Nine of these pump oil at up to 250 bar and 2,600 rpm, so 18,000 are needed a year.

- Barrel: each slides in a 17 mm bore of soft ductile iron, 55.5 mm deep, with a 0.5 mm chamfer at its mouth.
- Slipper: its socket takes a 12 mm ball. The socket's rim closes to 10.6 mm across, 2.8 mm behind the ball's centre, and leans up to 18° against the piston.
- Motion: the ball's centre moves between 25 mm and 3 mm in front of the bore's mouth.
- Load: 5.67 kN along the bore, with 1.84 kN sideways at the ball, the piston being furthest out when pressure comes on.
- The slipper needs oil from the bore, through the ball.
- Inertia pulls on the slipper's rim, so low mass counts.

Side force with the piston far out is the hard case, so length matters first. At 57.5 mm from the ball's centre it keeps about 32 mm in the bore when out, and stops 1 mm short of the bore's end when in.

The neck behind the ball is the weakest section. At 7.9 mm it carries 130 MPa of thrust and 1.84 kN × 6.5 mm of bending, 250 MPa more. A thicker neck would use up the swing: this one allows 21° before it meets the slipper's rim, against the 18° needed.

A 12.5 mm hole, 45 mm deep, takes out 44 g and leaves 50. At the bore's mouth the remaining tube bends at about 140 MPa. A 2.5 mm hole leads on through the ball.

I use 42CrMo4, turned, hardened and ground, with 0.03 mm of play in the bore.

The part in FreeCAD (millimetres):

```python
"""Piston. The origin is the ball's centre."""

from math import radians, sqrt, tan
import FreeCAD as App
import Part
from FreeCAD import Vector

PLAY = 0.03
BORE = 17
PISTON_L, BALL_R, PISTON_HOLLOW, OIL_WAYS = 57.5, 6, (12.5, 45), (2.5, 1.5)


def on_ball(r, z):
    return Vector(sqrt(r * r - z * z), 0, z)


ball, r = BALL_R - 0.025, (BORE - PLAY) / 2
bottom = on_ball(ball, -5.6)
neck = on_ball(ball, 4.5)

arc = Part.Arc(bottom, Vector(ball, 0, 0), neck).toShape()
lines = Part.makePolygon([
    neck,
    Vector(neck.x, 0, 6.5),
    Vector(r, 0, 10.5),
    Vector(r, 0, PISTON_L - 0.5),
    Vector(r - 0.5, 0, PISTON_L),
    Vector(0, 0, PISTON_L),
    Vector(0, 0, -5.6),
    bottom,
])
profile = Part.Face(Part.Wire([arc] + lines.Edges))
part = profile.revolve(Vector(0, 0, 0), Vector(0, 0, 1), 360)

# What a drill with a 140 degree point takes out
d, depth = PISTON_HOLLOW
point = d / 2 * tan(radians(20))
hollow = Part.makeCylinder(d / 2, depth, Vector(0, 0, PISTON_L - depth)).fuse(
    Part.makeCone(0, d / 2, point, Vector(0, 0, PISTON_L - depth - point))
)

oil_way = Part.makeCylinder(OIL_WAYS[0] / 2, PISTON_L, Vector(0, 0, -5.6))

result = part.cut(hollow).cut(oil_way)
Part.show(result)
```
